Between neighbouring tools in a folding handle something must stop one tool from dragging the next, and keep each tool's spring in its own layer. Take the tools' axle as datum, x toward the handle's open side and y toward the head. A 6.85 mm bush stands at the origin and 4 mm pins at (-5, 15) and (-6.5, 54). The tangs sweep a radius of 7.6 mm, and the springs lie along the back, down to x = -11. A 4.5 mm round driver shank, centred on x = 5 from y = 20 upward, stands 0.25 mm out of its 4 mm layer on each side. A further pin at (-1.3, 71.5) is fitted last. The butt is at y = -8. Every tenth of thickness widens the handle. Three per product make 180,000 a year.

This is a thin washer with a long tail. I blank and pierce it from 0.5 mm 304 sheet; it carries no bending, so it needs no hardening.

Round the bush it is wide enough to cover nearly the whole sweep of the tangs. Above that its front edge slopes back, from x = 3 at y = 18 to x = -2.5 at y = 58, so the round driver shank passes in front of it instead of rubbing on it. The strip that remains lies between the springs.

A 7 mm hole fits the bush, and two 4.1 mm holes on the pins stop the sheet from turning with a tool. It ends at y = 58, short of the last pin, which then has no extra holes to find. The narrowest web, above the upper pin, is just under 2 mm, ample for piercing this sheet.

The model, in OpenSCAD:

```openscad
// Divider.

$fn = 96;

BACK_X = -12;
BUTT_R = 4;
AXLE_AT = [-1, -108];
BUSH_D = 7;
PIN_D = 4;
PIN_HOLE = 4.1;
EDGE_X = -3;
KICK_Y = 15;
FULCRUM_AT = [-6.5, 54];
DIVIDER_T = 0.5;
DIVIDER_FRONT = [[7.5, -7.5, 7], [7.5, 5, 7], [3, 18, 10], [-2.5, 58, 3.5]];
KICK_AT = [EDGE_X - PIN_D / 2, KICK_Y];
SPRING_BACK = BACK_X - AXLE_AT[0];
eps = 0.01;

// corners (x, y, radius)
corners = concat(
    [[SPRING_BACK, DIVIDER_FRONT[len(DIVIDER_FRONT) - 1][1], 4],
     [SPRING_BACK, DIVIDER_FRONT[0][1], BUTT_R]],
    DIVIDER_FRONT
);

function xy(c) = [c[0], c[1]];
function unit(v) = v / norm(v);

// arc of radius r at corner p, between its neighbours a and b
function corner_arc(a, p, b, r) =
    let (
        u = unit(a - p),
        v = unit(b - p),
        half = acos(u * v) / 2,
        centre = p + unit(u + v) * r / sin(half),
        from = p + u * r / tan(half) - centre,
        start = atan2(from[1], from[0]),
        sweep = sign(cross(v, u)) * (180 - 2 * half),
        steps = max(4, ceil($fn * abs(sweep) / 360))
    )
    [for (i = [0 : steps])
        let (t = start + sweep * i / steps)
        centre + r * [cos(t), sin(t)]];

module rounded_polygon(pts) {
    n = len(pts);
    polygon([
        for (i = [0 : n - 1])
            each corner_arc(xy(pts[(i + n - 1) % n]), xy(pts[i]), xy(pts[(i + 1) % n]), pts[i][2])
    ]);
}

module hole(d) {
    cylinder(d = d, h = DIVIDER_T + 2 * eps, center = true);
}

module divider() {
    difference() {
        linear_extrude(height = DIVIDER_T, center = true)
            rounded_polygon(corners);
        hole(BUSH_D);
        for (at = [KICK_AT, FULCRUM_AT])
            translate(at) hole(PIN_HOLE);
    }
}

divider();
```
